An office printer's control shelf needs its upper half, which carries a tilting touch screen and covers a sliding keyboard. Datum is the rear left corner of the joint with the lower half: d forward, a to the right, h up. The joint's outline is 190 deep and 284 wide, but 344 wide for d below 102. Pillars rise to h 15 at d 114 and 172, a 10 and 274, with screws coming up through them. The keyboard, 254 wide from a 15, slides out at the front with its top at h 3, until its rear edge is at d 147. The screen's hinge stands at h 39 on two M3 screws at d 147.7, a 162 and 202; its foot ends 10 mm behind them, and it slips at 1.5 N m between its stops. The screen's top edge is 149 mm from the hinge's axis. Its cable comes up at d 126, a 182. A 17 mm square USB socket sits in the left side at d 141, h 12. A loose lid, 87 x 61, lies in the top. Yearly need: 12,000.

This is a shell with many features on both sides, so it is moulded in black PC-ABS V0 with a 2.5 mm wall. It draws upward, and only the USB opening in the left side needs a slide.

Four 7 mm bosses hang from the ceiling to the pillars and take long 3.5 mm screws from below, so none shows on top. The front wall is cut away 3.5 mm above the joint to pass the keyboard. Two ribs come down to 0.3 mm above the keyboard's edges and stop it from tipping up when someone leans on its drawn-out front.

A push on the screen can load the hinge foot with 1.5 N m before it slips. About the foot's rear edge, 10 mm from the screws, that is 150 N, or 75 N on each. At the rear stop it can't slip: a push of, say, 30 N on the screen's top edge is 4.5 N m, or 225 N on each screw. Under a 5.6 mm head on a 3.4 mm hole that is 15 MPa. The ceiling shares the moment between the two sides of the foot, at most about 2.2 N m on a section of 100 x 2.5 mm, which is 21 MPa. PC-ABS yields near 50 MPa, so both hold. The lid's recess is 94 x 68 mm and 4 mm deep, larger than the lid. The rear right area lies 18 mm lower.

CAD program (CadQuery, mm):

```python
"""Panel top. Drawn in the printer's coordinates: x = d - 102, y = a + 268, z = h + 1009."""

from math import cos, radians, sin, tan
import cadquery as cq

WALL = 2.5
DRAFT = 1
DEEP_DRAFT = 0.6
BOSS = 7
PILOT = 2.8
M3_CLEAR = 3.4
WIDTH = 612
CORNER = 25
SOCKET = (17, 17, 12)
SCREEN_HOLE = (24, 450)
PANEL_X, PANEL_Y, PANEL_Z, PANEL_DIP = (-102, 88), (268, 552), (995, 1009, 1048), (381, 1030)
PANEL_JOINTS, POCKET, USB_AT = [(x, y) for x in (12, 70) for y in (278, 542)], ((-76, 18), (302, 370)), (39, 1021)
KEYS_Y = (283, 537)
KEYS_Z = (1001, 1012)
SCREEN_FOOT = (69, 450, 1049)
SCREEN_TILT = 20
SCREEN_HINGE = (4, 3, 100, 28, 18, 20)


def rect(u, v, r=0):
    """A rectangle over the spans u and v, with corners of radius r."""
    plan = cq.Workplane("XY").center(sum(u) / 2, sum(v) / 2).rect(u[1] - u[0] - 2 * r, v[1] - v[0] - 2 * r)
    return plan.offset2D(r) if r else plan


def about(size, middle=0):
    return middle - size / 2, middle + size / 2


def grown(span, by):
    return span[0] - by, span[1] + by


def drafted(plan, z, inset=0, draft=DRAFT):
    """Narrows from z[0] to z[1]. With inset: the room inside a wall of that thickness.
    A negative inset grows the form and rounds its edge at z[1]."""
    if inset:
        plan = plan.offset2D(-inset, "intersection")
    body = plan.extrude(abs(z[1] - z[0]) - inset, taper=draft)
    if inset < 0:
        body = body.faces(">Z").edges().fillet(-inset)
    if z[1] < z[0]:
        body = body.mirror("XY")
    return body.translate((0, 0, z[0]))


def cones(d, points, z, draft=DEEP_DRAFT):
    """d across at z[0], widening toward z[1]."""
    h = z[1] - z[0]
    cone = cq.Solid.makeCone(d / 2, d / 2 + h * tan(radians(draft)), h)
    return (
        cq.Workplane("XY", origin=(0, 0, z[0]))
        .pushPoints(points)
        .eachpoint(lambda loc: cone.moved(loc), useLocalCoordinates=True)
    )


def panel_plan():
    (x0, x1), (y0, y1) = PANEL_X, PANEL_Y
    return (
        cq.Workplane("XY")
        .moveTo(x0, y0)
        .lineTo(x1 - 12, y0)
        .tangentArcPoint((x1, y0 + 12), relative=False)
        .lineTo(x1, y1 - 6)
        .tangentArcPoint((x1 - 6, y1), relative=False)
        .lineTo(0, y1)
        .lineTo(0, WIDTH - CORNER)
        .tangentArcPoint((-CORNER, WIDTH), relative=False)
        .lineTo(x0, WIDTH)
        .close()
    )


PILLAR_TOP = PANEL_DIP[1] - 6


def panel_top_form(w):
    dip = drafted(rect((PANEL_X[0] - 9, 2), (PANEL_DIP[0], WIDTH + 9)), (PANEL_Z[2] + 1, PANEL_DIP[1]), -w)
    pocket = drafted(rect(*POCKET, 3), (PANEL_Z[2] + 1, PANEL_Z[2] - 4), -w)
    return drafted(panel_plan(), PANEL_Z[1:], w).cut(dip).cut(pocket)


tilt = radians(SCREEN_TILT)
SCREEN_AXIS_V = (PANEL_Z[2] + SCREEN_HINGE[0] * (1 + sin(tilt)) - SCREEN_FOOT[2]) / cos(tilt)
SCREEN_AXIS_X = SCREEN_FOOT[0] - SCREEN_HINGE[0] * cos(tilt) - SCREEN_AXIS_V * sin(tilt)
SCREEN_FOOT_SCREWS = [
    (SCREEN_AXIS_X - SCREEN_HINGE[4], SCREEN_FOOT[1] + s * SCREEN_HINGE[2] * 0.2) for s in (-1, 1)
]

ceiling = PANEL_Z[2] - WALL
result = panel_top_form(0).cut(panel_top_form(WALL))

keyboard_slot = drafted(
    rect((PANEL_X[1] - 6, PANEL_X[1] + 4), grown(KEYS_Y, 0.6)), (PANEL_Z[1], KEYS_Z[1] + 0.5)
)
usb_opening = cq.Workplane("XY").box(SOCKET[0], 8, SOCKET[1]).translate((USB_AT[0], PANEL_Y[0] + 2, USB_AT[1]))
result = result.cut(keyboard_slot).cut(usb_opening)

result = result.union(cones(BOSS, PANEL_JOINTS, (PILLAR_TOP, ceiling)))
result = result.cut(cones(PILOT, PANEL_JOINTS, (PILLAR_TOP, ceiling), -DEEP_DRAFT))

for y in grown(KEYS_Y, -1.3):  # keep the keyboard down
    result = result.union(drafted(rect((24, 60), about(2.2, y)), (ceiling, KEYS_Z[1] + 0.3), draft=DEEP_DRAFT))

screen_holes = (
    cq.Workplane("XY", origin=(0, 0, ceiling))
    .pushPoints(SCREEN_FOOT_SCREWS)
    .circle(M3_CLEAR / 2)
    .moveTo(*SCREEN_HOLE)
    .circle(10 / 2)
    .extrude(WALL)
)
result = result.cut(screen_holes)
```
